- Double-acting air piston that turns a pinion and brakes its load at one end. 1,600 a year.
- Datum at mid stroke: cylinder axis z, stop toward +z, pinion axis at x = 38, z = 0.
- Cylinder Ø50, whole only from 29 to 85 mm ahead of the pinion and 29 to 95 mm behind. Stroke ±19.6, plus 1.35 of adjustment.
- Pinion: module 2, 25 teeth, 20°, 22 mm face. An identical piston works on its far side.
- Stop face at z 129.5 in its middle setting. The absorber strikes an anvil in a Ø20.6 opening at its centre, set from flush to 3 mm deep.
- Shock absorber Ø21.85 × 62, 15 mm stroke, button 4 high, with 1 mm discs before and behind it. It must come out toward the stop.
- Seals 50 × 40 × 4; guide rings 50 × 47 × 6.
- One piston of each pair carries a Ø10 × 15 magnet opposite the teeth.
- A gauge from the rear must set depth and rotation.
- Loads: 8 bar, 5.2 kN on the teeth, 6 kN from the absorber.

The teeth need a hard surface and the body must stay tough, so the piston is 42CrMo4. It is turned in two chuckings, then milled, and its teeth are cut and induction-hardened.

Two Ø49.4 heads carry the guide rings and seals, placed so that they stay in whole bore at both ends of travel. Between them a Ø36 waist carries the rack. The rack's gaps sit a quarter pitch off centre: against 25 teeth, the same piston then meshes on either side.

The absorber lies in a Ø22 pocket that opens through a Ø30 nose, behind a retaining ring. With the anvil flush, the nose lands with 0.2 mm of absorber stroke left, so the steel takes the final stop; a deeper anvil leaves more.

A flat behind the waist saves weight and leaves a 10 mm long saddle, from which both poles of the magnet overhang. An off-centre slot in the rear face keys the gauge one way only.

The part in build123d (millimetres):

```python
"""Rack piston."""

import math
from build123d import *

BORE = 50
BORE_X = 38  # from the pinion's axis to each piston's
MODULE, TEETH, PRESSURE_ANGLE, BACKLASH = 2, 25, 20, 0.06
SWING = 90  # degrees
PITCH = math.pi * MODULE
PITCH_R = MODULE * TEETH / 2
MM_PER_DEGREE = math.radians(PITCH_R)
STROKE = SWING * MM_PER_DEGREE
BREAK = 0.4
LENGTH = 246
END = LENGTH / 2
BORE_LEAD = 1  # chamfers the heads' outer edges, to ease the seals on
SLEEVE_OUT = 12.5
SPIGOT_L = 6
RING_T, RING_GROOVE_W = 1, 1.1  # of the absorber's retaining ring
HEAD_D, WAIST_D, NOSE_D = 49.4, 36, 30
WAIST_END, FRONT_HEAD_END, REAR_HEAD_END = 48, 66.5, 76
NOSE_END = END + SLEEVE_OUT - SPIGOT_L - STROKE / 2
GUIDE_GROOVE_D, GUIDE_GROOVE_W, GUIDE_GROOVES = 47, 6.2, (50, -56.2)
SEAL_GROOVE_D, SEAL_GROOVE_W, SEAL_GROOVES = 40, 4.5, (59, -72.5)
CUP_D, CUP_DEPTH = 32, 22
RACK_PITCH_X = BORE_X - PITCH_R
RACK_TIP_X = RACK_PITCH_X + MODULE
RACK_FLAT = 46
TIMING_SLOT_X, TIMING_SLOT_W, TIMING_SLOT_DEPTH = 2, 6, 2  # across the rear face, parallel to the rack and off centre: it keys the piston one way only
RACK_GAPS = [(k + 0.25) * PITCH for k in range(-6, 6)]  # a quarter pitch off centre, so that both pistons are alike
BACK_FLAT_X, BACK_FLAT = -8, (-46, 36)
MAGNET_D, MAGNET_L, MAGNET_X, MAGNET_Z = 10, 15, -18.5, -5
SADDLE_X, SADDLE_L, CRADLE_D = -15.5, 10, MAGNET_D + 0.1
ABSORBER_BORE = 22
ABSORBER_L = 62
SHIM_T = 1
ABSORBER_RESERVE = 0.2
BUTTON_H = 4
ABSORBER_FRONT = NOSE_END - BUTTON_H - ABSORBER_RESERVE
POCKET_FLOOR = ABSORBER_FRONT - ABSORBER_L - SHIM_T
NOSE_GROOVE_D = 23  # DIN 472, 22 x 1
NOSE_GROOVE_Z = ABSORBER_FRONT + SHIM_T + RING_T - RING_GROOVE_W


def half_section(*points):
    """A turned piece's half section from (diameter, z) corners; a third number chamfers that corner."""
    with BuildSketch(Plane.XZ) as section:
        Polygon(*[(d / 2, z) for d, z in chamfered(points)], align=None)
    return section.sketch


def chamfered(points):
    """(diameter, z) corners, with each chamfer worked out as two corners."""
    out = []
    for k, (d, z, *size) in enumerate(points):
        if not size:
            out.append((d, z))
            continue
        for other in (points[k - 1], points[(k + 1) % len(points)]):
            run = math.hypot((other[0] - d) / 2, other[1] - z)
            out.append((d + (other[0] - d) * size[0] / run, z + (other[1] - z) * size[0] / run))
    return out


def groove(d, floor_d, z, width):
    """The four corners of a groove from z to z + width, in a face of diameter d."""
    return [(d, z), (floor_d, z), (floor_d, z + width), (d, z + width)]


PISTON_SECTION = [
    (0, CUP_DEPTH - REAR_HEAD_END), (CUP_D, CUP_DEPTH - REAR_HEAD_END), (CUP_D, -REAR_HEAD_END, BREAK), (HEAD_D, -REAR_HEAD_END, BORE_LEAD),
    *groove(HEAD_D, SEAL_GROOVE_D, SEAL_GROOVES[1], SEAL_GROOVE_W), *groove(HEAD_D, GUIDE_GROOVE_D, GUIDE_GROOVES[1], GUIDE_GROOVE_W),
    *groove(HEAD_D, WAIST_D, -WAIST_END, 2 * WAIST_END),
    *groove(HEAD_D, GUIDE_GROOVE_D, GUIDE_GROOVES[0], GUIDE_GROOVE_W), *groove(HEAD_D, SEAL_GROOVE_D, SEAL_GROOVES[0], SEAL_GROOVE_W),
    (HEAD_D, FRONT_HEAD_END, BORE_LEAD), (NOSE_D, FRONT_HEAD_END), (NOSE_D, NOSE_END, BREAK), (ABSORBER_BORE, NOSE_END, BREAK),
    *groove(ABSORBER_BORE, NOSE_GROOVE_D, NOSE_GROOVE_Z, RING_GROOVE_W)[::-1], (ABSORBER_BORE, POCKET_FLOOR), (0, POCKET_FLOOR)]

half_gap = lambda x: PITCH / 4 + BACKLASH / 2 + (x - RACK_PITCH_X) * math.tan(math.radians(PRESSURE_ANGLE))
root_x = RACK_PITCH_X - 1.25 * MODULE
with BuildPart() as piston:
    revolve(half_section(*PISTON_SECTION), Axis.Z)
    # The rack's flat and teeth, the flat behind that lightens the waist and leaves the magnet's saddle, and the timing slot
    with BuildSketch(Plane.XZ):
        with Locations((RACK_TIP_X, 0)):
            Rectangle(BORE, 2 * RACK_FLAT, align=(Align.MIN, Align.CENTER))
        with Locations(*[(0, z) for z in RACK_GAPS]):
            Polygon((root_x, -half_gap(root_x)), (RACK_TIP_X, -half_gap(RACK_TIP_X)), (RACK_TIP_X, half_gap(RACK_TIP_X)), (root_x, half_gap(root_x)), align=None)
        with Locations((BACK_FLAT_X, BACK_FLAT[0])):
            Rectangle(BORE, BACK_FLAT[1] - BACK_FLAT[0], align=(Align.MAX, Align.MIN))
        with Locations((BACK_FLAT_X, MAGNET_Z)):
            Rectangle(BACK_FLAT_X - SADDLE_X, SADDLE_L, align=(Align.MAX, Align.CENTER), mode=Mode.SUBTRACT)
        with Locations((TIMING_SLOT_X, -REAR_HEAD_END)):
            Rectangle(TIMING_SLOT_W, TIMING_SLOT_DEPTH, align=(Align.MIN, Align.MIN))
    extrude(amount=BORE / 2, both=True, mode=Mode.SUBTRACT)
    with Locations((MAGNET_X, 0, MAGNET_Z)):
        Cylinder(CRADLE_D / 2, MAGNET_L, mode=Mode.SUBTRACT)

result = piston.part
```
